A lamp deep inside a servo drive burns while the bus is charged. Its light must show at a small window in the front panel, but the lamp is at mains potential and can't be moved forward.

Datum: the window's centre, on the panel's front surface.
- Window: 4.2 wide × 2.4 mm high, its corners rounded to 0.4.
- Display board: behind the panel, its rear face at 8.2 mm, with a round 4.8 mm hole on the window's axis. The part is put in from behind and can be held here.
- Lamp: its flat face, 4 × 2 mm, looks left. It is 22.6 mm to the right and centred 21 mm back, at the window's height. The 4 mm side lies front to back.

The lamp takes only about 2 mA, so don't waste light. Whatever is near it must insulate and must not burn. 50,000 a year.

The light has to travel 21 forward and 22 sideways, so the part is an L with one mirror. At the corner a 45 degree face turns the beam. Polycarbonate, with an index of 1.58, reflects totally beyond 39 degrees, so the face needs polish but no coating. The flame-retardant grade also insulates.

The section is 3.9 × 2.1 throughout, nearly the lamp's own face, and passes the window with 0.15 on each side and 0.05 at the rounded corners. Its diagonal is 4.4, so it also goes through the 4.8 hole. The front end is flush with the panel. The other end stops 0.5 from the lamp, so the two never press on each other.

A collar, 9.6 wide and 1.5 thick, meets the display board's rear face. It sets the depth and gives the glue 2.4 on each side of the hole.

Everything lies in one flat layer 2.1 thick, so it is moulded flat in a polished tool and gated at the collar, away from the light's path.

The model, in build123d:

```python
"""Light pipe. Runs back from the fascia through the display board, and turns at a 45 degree face toward the charge lamp.

x runs to the right and z up, both from the window's centre; y runs rearward, and the panel's front surface is at y = 3.
"""

from build123d import *

WALL = 2
PANEL_Y = 3
FASCIA_T = 1
LAMP, LAMP_AT = (4, 2.2), (9, 153.2)
LED = (4, 2, 5)
LED_Y = 24
PIPE_COLLAR = (9.6, 1.5)
BUTTON_FLANGE, BUTTON_FLOAT, SWITCH_H = 0.8, 0.3, 2.5
DISPLAY_BOARD_Y = PANEL_Y + FASCIA_T + WALL + BUTTON_FLANGE + BUTTON_FLOAT + SWITCH_H
SEAT_X = 19
MODULE_STAND = 10
BOARD_T = 1.6
SUPPLY_STAND = 6
POWER_X = SEAT_X + MODULE_STAND
SUPPLY_X = POWER_X + BOARD_T + SUPPLY_STAND


def outline(plane, points):
    with BuildSketch(plane) as sketch:
        area = sum(a[0] * b[1] - a[1] * b[0] for a, b in zip(points, [*points[1:], points[0]]))
        Polygon(*(points if area > 0 else points[::-1]), align=None)
    return sketch.sketch


(wide, high), (collar, thick), seat = (size - 0.1 for size in LAMP), PIPE_COLLAR, DISPLAY_BOARD_Y + BOARD_T
x, end = wide / 2, SUPPLY_X - LED[2] - 0.5 - LAMP_AT[0]
stem = [(x, PANEL_Y), (x, seat), (collar / 2, seat), (collar / 2, seat + thick), (x, seat + thick), (x, LED_Y - x)]
with BuildPart() as pipe:
    extrude(outline(Plane.XY, stem + [(end, LED_Y - x), (end, LED_Y + x), (x, LED_Y + x)] + [(-a, b) for a, b in stem[::-1]]), high / 2, both=True)

result = pipe.part
```
